- One of two parallel side members of a toy arm's forearm. It rocks on an elbow pin and carries the gripper.
- Positions along one straight line, from the rear cylinder peg at 0:
  - 4.5 mm peg at 0, free to rock
  - 4.9 mm wooden spacer dowels at 30 and 277.5 mm, held fast
  - 4.9 mm elbow dowel at 45 mm, which turns in the member
  - 4.8 mm gripper bolt at 292.5 mm
- The spacer dowels are 40 mm long and end flush with the outer faces. A 30 mm wide cylinder flange must rock between the members.
- Load: the cylinder pushes with up to 50 N, shared by both members, 45 mm from the elbow.
- Pupils move joints to other places on a 7.5 mm pitch.
- The kit uses 150,000 straight members on this pitch a year, in several lengths; 10,000 are this one.
- Indoors, handled by children.

Pupils move the joints, so the strip has a hole at every 7.5 mm: 40 holes in 300 mm. With 150,000 similar members a year, one injection mould in ABS serves them all, and this one differs only by a reamed hole.

Each hole has six teeth closing to 4.7 mm. They grip a 4.9 mm dowel with 0.2 mm of crush and still let a 4.5 mm peg rock. The elbow hole loses its teeth to a 5.5 mm reamer, so the dowel turns with 0.6 mm of play. The teeth of any other hole would lock it, 0.2 mm too tight, but if every hole were reamed, none would hold the spacers. So each kit includes a 5.5 mm hand reamer in a handle, with a tip that tapers to 4.6 mm to enter between the teeth. To move the elbow, pupils first ream its new hole in both members. The old hole stays loose: it can take a turning dowel again, but no spacer.

A thickness of 4.5 mm leaves 40 − 9 = 31 mm between the strips, 1 mm more than the flange. The width is 10 mm. The weakest section is at the elbow hole: 25 N × 45 mm over 63 mm³ gives 18 MPa, under half of what ABS yields at. The edges have 1° of draft each way from the middle.

The model, in build123d:

```python
"""Long forearm strip."""

import functools
import math
from build123d import *

PITCH = 7.5
HOLE_D = 5.2
TEETH, TOOTH_W, TOOTH_TIP_D = 6, 1.3, 4.7  # the teeth are crush ribs, 0.2 tight on a dowel
LEAD_IN_D = 5.8
LEAD_IN = 0.7
REAMED_D, RUNNING_D = 5.5, 5.7  # a hole that turns on a dowel; on a pivot screw
DRAFT, PIN_DRAFT = 1, 0.55  # degrees
STRIP_HOLES, STRIP_W, STRIP_T = 40, 10, 4.5
TONG_HOLES, TONG_PIVOT = 23, 11
JAW_HOLES, JAW_PIVOT = 17, 7  # on the kit's jaw strips the pivot is so many holes from the cut end
LINK_PIN = 2
FOREARM_PIVOT = 6  # reamed at the works; to move the elbow, pupils ream another hole with the kit's hand reamer
REAMED = {"Long forearm strip": {FOREARM_PIVOT: REAMED_D}, "Short forearm strip": {FOREARM_PIVOT: REAMED_D},
          "Upper tong strip": {TONG_PIVOT: REAMED_D}, "Lower tong strip": {TONG_PIVOT: REAMED_D, TONG_HOLES - 1: RUNNING_D},
          "Upper jaw strip": {JAW_HOLES - 1 - JAW_PIVOT: RUNNING_D, JAW_HOLES - 1: RUNNING_D}, "Link strip": {LINK_PIN: RUNNING_D}}
FROM_BOTTOM = (Align.CENTER, Align.CENTER, Align.MIN)


def slope(length, angle=PIN_DRAFT):
    return length * math.tan(math.radians(angle))


@functools.cache
def toothed_hole(depth):
    """The room of one toothed hole, centred on the origin: six teeth between grooves, which are drafted only in a hole deeper than a strip, and a lead-in at each mouth."""
    root, tip, mouth = HOLE_D / 2, TOOTH_TIP_D / 2, LEAD_IN_D / 2
    with BuildPart(mode=Mode.PRIVATE) as hole:
        with BuildSketch():
            Circle(root - slope(depth / 2))
            with PolarLocations(root, TEETH, start_angle=180 / TEETH):
                Rectangle(root, TOOTH_W, mode=Mode.SUBTRACT)
        extrude(amount=depth / 2, both=True, taper=-PIN_DRAFT if depth > STRIP_T else 0)
        Cylinder(tip, depth)
        with Locations(Pos(0, 0, -depth / 2), Pos(0, 0, depth / 2) * Rot(180, 0, 0)):
            Cone(mouth, mouth - LEAD_IN, LEAD_IN, align=FROM_BOTTOM)
            if depth > STRIP_T:  # the teeth grip over a strip's thickness, and ease off beyond it
                Cone(tip + slope((depth - STRIP_T) / 2), tip, (depth - STRIP_T) / 2, align=FROM_BOTTOM)
    return hole.part


@functools.cache
def make_strip():
    """Along +x, with hole 0 at the origin."""
    with BuildPart() as part:
        with BuildSketch():
            with Locations(((STRIP_HOLES - 1) * PITCH / 2, 0)):
                Rectangle(STRIP_HOLES * PITCH, STRIP_W)
        extrude(amount=STRIP_T / 2, both=True, taper=DRAFT)
        with GridLocations(PITCH, 0, STRIP_HOLES, 1, align=(Align.MIN, Align.CENTER)):
            add(toothed_hole(STRIP_T), mode=Mode.SUBTRACT)
    return part.part


holes = STRIP_HOLES
name = "Long forearm strip"

with BuildPart() as part:
    add(make_strip())
    if holes < STRIP_HOLES:
        split(bisect_by=Plane.YZ.offset(holes * PITCH), keep=Keep.BOTTOM)
    for k, d in REAMED.get(name, {}).items():
        with Locations((k * PITCH, 0)):
            Hole(d / 2)

result = part.part
```
